We need 240,000 of these a year: the sheets that build up the toothed cores of a stepper rotor, 48 in each motor.

A core is 6.5 mm long: a pack of these with one closing sheet. It must hold together before it reaches the shaft. The rotor turns inside a Ø22 stator bore with teeth at 7.2° pitch and a gap of 0.05 mm; two phases must give steps of 1.8°. At 800 rpm the teeth pass at 667 Hz.

Each core slides over a bearing journal of Ø8.007 and then grips a knurl of Ø8.13. During pressing, two fixture pins for Ø2 holes, opposite each other and 7.5 mm from the axis, align all cores. Some cores go on turned over, and their teeth must then stand half a pitch from the others.

Steps of 1.8° with two phases call for fifty teeth, and flux that changes at 667 Hz calls for thin sheet. Electrical steel M400-50A, 0.5 mm thick, gives 13 layers in 6.5 mm, and a die makes each sheet at a stroke.

The assembled rotor is ground to Ø21.9, which leaves the 0.05 mm gap. A sheet punched at that size would leave nothing to grind: each 0.01 mm taken off its radius would widen the gap by a fifth. So the die punches the outside at Ø22.1, 0.1 mm more on each side. The closing sheet needs the same outside, which is asked of its designer. Teeth are 0.55 mm wide and 0.7 mm high as punched, 0.6 mm once ground.

The Ø8.05 bore passes the journal and is 0.08 mm tight on the knurl. The two Ø2 holes lie a quarter pitch, 1.8°, off the nearest tooth centres. Turning a core over moves its teeth by twice that, which is the half pitch wanted, so one die serves both positions.

Four half-sheared pegs, Ø1.5 and 0.25 mm high, press into pits 0.02 mm smaller in the next sheet. They hold the core together without glue or welds.

The part in CadQuery (millimetres):

```python
"""Rotor lamination."""

import math
import cadquery as cq

SHEET = 0.5
STATOR_BORE = 22
PEG_D = 1.5
PEG_H = 0.25
PEG_GRIP = 0.02  # the pit is so much smaller than the peg
AIR_GAP = 0.05  # between a honed bore and a ground rotor
ROTOR_D = STATOR_BORE - 2 * AIR_GAP
GRIND_STOCK = 0.1  # on the radius; comes off when the assembled rotor is ground to ROTOR_D
ROTOR_TEETH, TOOTH_W, TOOTH_H = 50, 0.55, 0.6
TOOTH_ANGLE = 360 / ROTOR_TEETH
ROTOR_BORE = 8.05  # passes over the journal
FIXTURE_D, FIXTURE_R = 2, 7.5  # two opposite holes, 25 teeth apart, for pins that run through all cores and magnets while they are pressed on
TOOTH_SHIFT = TOOTH_ANGLE / 4  # from those holes, so that a core that is turned over stands half a tooth from the others
CORE_PEGS = 4


def polar(radius, degrees):
    return radius * math.cos(math.radians(degrees)), radius * math.sin(math.radians(degrees))


FIXTURE_PINS = [(FIXTURE_R, 0), (-FIXTURE_R, 0)]
ROTOR_PEGS = [polar(FIXTURE_R, (k + 0.5) * 360 / CORE_PEGS) for k in range(CORE_PEGS)]


def rotor_sheet():
    teeth = (
        cq.Workplane("XY")
        .polarArray(ROTOR_D / 2 - TOOTH_H, TOOTH_SHIFT, 360, ROTOR_TEETH)
        .rect(3 * TOOTH_H, TOOTH_W)
        .extrude(SHEET)
    )
    return (
        cq.Workplane("XY")
        .circle(ROTOR_D / 2 - TOOTH_H)
        .circle(ROTOR_BORE / 2)
        .pushPoints(FIXTURE_PINS)
        .circle(FIXTURE_D / 2)
        .extrude(SHEET)
        .union(teeth)
        .intersect(cq.Workplane("XY").circle(ROTOR_D / 2 + GRIND_STOCK).extrude(SHEET))
    )


result = (
    rotor_sheet()
    .pushPoints(ROTOR_PEGS)  # half-sheared: each peg locks in the pit of the next sheet
    .circle(PEG_D / 2)
    .extrude(SHEET + PEG_H)
    .pushPoints(ROTOR_PEGS)
    .circle((PEG_D - PEG_GRIP) / 2)
    .cutBlind(PEG_H)
)
```
